- Keeps a radio receiver, 3 to 4 mm thick and up to 15 mm wide, upright and quiet between two posts of a quadcopter frame. It weighs a few grams, so even at 8 g the load is under 1 N.
- Students swap receivers by hand; no screws, no glue.
- Datum: frame centre, at bench level; x across, y to the tail, z up.
- Posts: round, 5 mm across, at (±13, 34.3), rising from the floor at z = 5. The holder goes on from above, before the top plate.
- Clips of a side cover surround the posts up to z = 9.6; open towards the middle, they reach in to x = ±10.6. A latch hooks on from z = 18.
- In front, a plate ends at y = 29.8; behind, a video unit starts at y = 39.4.
- Needed: 2,000 a year.

With so little load, grip is the only task, and a soft moulding can do it alone. The material is TPU.

Two eyes with 4.7 mm bores stretch on to the 5 mm posts. They sit between z = 9.8 and 17.8, 0.2 mm clear of the clips below and the latch above. A cone on top of each eye leads that latch up if it arrives low.

Below the eyes the body narrows to x = ±9.3, so it passes between the clips and stands on the floor. This step is also where the mould parts.

The pocket is 16 × 4 mm and open at the top. Plain walls would have to match the receiver exactly. Instead four round ribs leave 2.7 mm between them and pinch a 3 mm receiver by 0.3 mm; a 4 mm one, pinched by 1.3 mm, only presses them harder. Chamfered rib tops guide it in.

The model, in build123d:

```python
"""Receiver holder. A pocket between two eyes, in which four ribs pinch the receiver."""

import math
from build123d import *

SKID_H, STANDOFF_L, STANDOFF_D = 5, 28, 5
Z_FLOOR = SKID_H  # the floor from which the posts rise
STANDING = (Align.CENTER, Align.CENTER, Align.MIN)
MID_POST = (13, 34.3)


def flip_x(corners):
    return [(-x, y, *rest) for x, y, *rest in corners]


def pair(*places):
    return [*places, *flip_x(places)]


def whole(half):
    """The right half of an outline and its mirror image."""
    return half + flip_x([c for c in reversed(half) if c[0]])


GUARD_GAP, SEAT_GAP = 0.1, 0.2
LOW_CLIP = (Z_FLOOR + GUARD_GAP, 9.6)
HOOK = (18, 24.3)
EYE_FOOT = LOW_CLIP[1] + SEAT_GAP
GRIP = 0.3
EYE_BORE = STANDOFF_D - GRIP
EYE_D = 7.6
EYE_LEAD = 0.4
EYE_CONE = 0.9
CUP_WALL = 1.3
RECEIVER_POCKET, RECEIVER_H, RECEIVER_T, RIB_PITCH, RIB_R = (16, 4), 10, 3, 7, 0.9  # receivers 3 to 4 thick


def outline(corners, plane=Plane.XY, grow=0):
    """A face through corners (x, y) or (x, y, radius), grown all round if asked."""
    if sum(a[0] * b[1] - a[1] * b[0] for a, b in zip(corners, [*corners[1:], corners[0]])) < 0:
        corners = corners[::-1]
    points, bends = [Vector(*c[:2]) for c in corners], []
    for k, here in enumerate(points):
        radius = (*corners[k], 0)[2]
        back, on = (points[k - 1] - here).normalized(), (points[(k + 1) % len(points)] - here).normalized()
        half = math.acos(back.dot(on)) / 2
        run, rise = radius / math.tan(half), radius / math.sin(half) - radius
        bends.append((here + back * run, here + (back + on).normalized() * rise, here + on * run) if radius else (here,))
    with BuildSketch(plane) as face:
        with BuildLine():
            for before, bend in zip([bends[-1], *bends], bends):
                Line(before[-1], bend[0])
                if len(bend) == 3:
                    ThreePointArc(*bend)
        make_face()
        if grow:
            offset(amount=grow)
    return face.sketch


def socket(bore, depth, lead):
    """A tool for a round seat below z = 0, with a lead-in at its mouth."""
    with BuildPart() as seat:
        revolve(outline([(0, 0), (bore / 2 + lead, 0), (bore / 2, -2 * lead), (bore / 2, -depth), (0, -depth)], Plane.XZ))
    return seat.part


def eyes(post, low, high):
    """Two sleeves that are stretched on to a pair of standoffs; the cone on top leads the latch up."""
    with BuildPart() as sleeves:
        with Locations(*from_above(pair(post), low)):
            Cylinder(EYE_D / 2, high - low, align=STANDING)
        chamfer(sleeves.edges().group_by(Axis.Z)[-1], EYE_CONE)
    return sleeves.part


def eye_bores(post, low):
    """Their bores, with a lead-in at the foot."""
    with BuildPart() as bores:
        with Locations(*from_below(pair(post), low)):
            add(socket(EYE_BORE, STANDOFF_L, EYE_LEAD))
    return bores.part


def from_below(places, z):
    return [Location((x, y, z), (180, 0, 0)) for x, y in places]


def from_above(places, z):
    return [Location((x, y, z)) for x, y in places]


(wide, deep), post_y, floor = RECEIVER_POCKET, MID_POST[1], Z_FLOOR + CUP_WALL
top = Z_FLOOR + RECEIVER_H
with BuildPart() as rib:
    Cylinder(RIB_R, top - floor, align=STANDING)
    chamfer(rib.edges().sort_by(Axis.Z)[-1], RIB_R - 0.2)
with BuildPart() as holder:
    side = whole([(wide / 2 + CUP_WALL, Z_FLOOR), (wide / 2 + CUP_WALL, EYE_FOOT), (MID_POST[0], EYE_FOOT), (MID_POST[0], top)])
    extrude(outline(side, Plane.XZ.offset(-post_y)), deep / 2 + CUP_WALL, both=True)
    add(eyes(MID_POST, EYE_FOOT, HOOK[0] - SEAT_GAP))
    with BuildSketch(Plane.XY.offset(floor)):
        with Locations((0, post_y)):
            RectangleRounded(wide, deep, 0.5)
    extrude(amount=RECEIVER_H, mode=Mode.SUBTRACT)
    with Locations((0, post_y, floor)), GridLocations(RIB_PITCH, RECEIVER_T - GRIP + 2 * RIB_R, 2, 2):
        add(rib.part)
    add(eye_bores(MID_POST, EYE_FOOT), mode=Mode.SUBTRACT)

result = holder.part
```
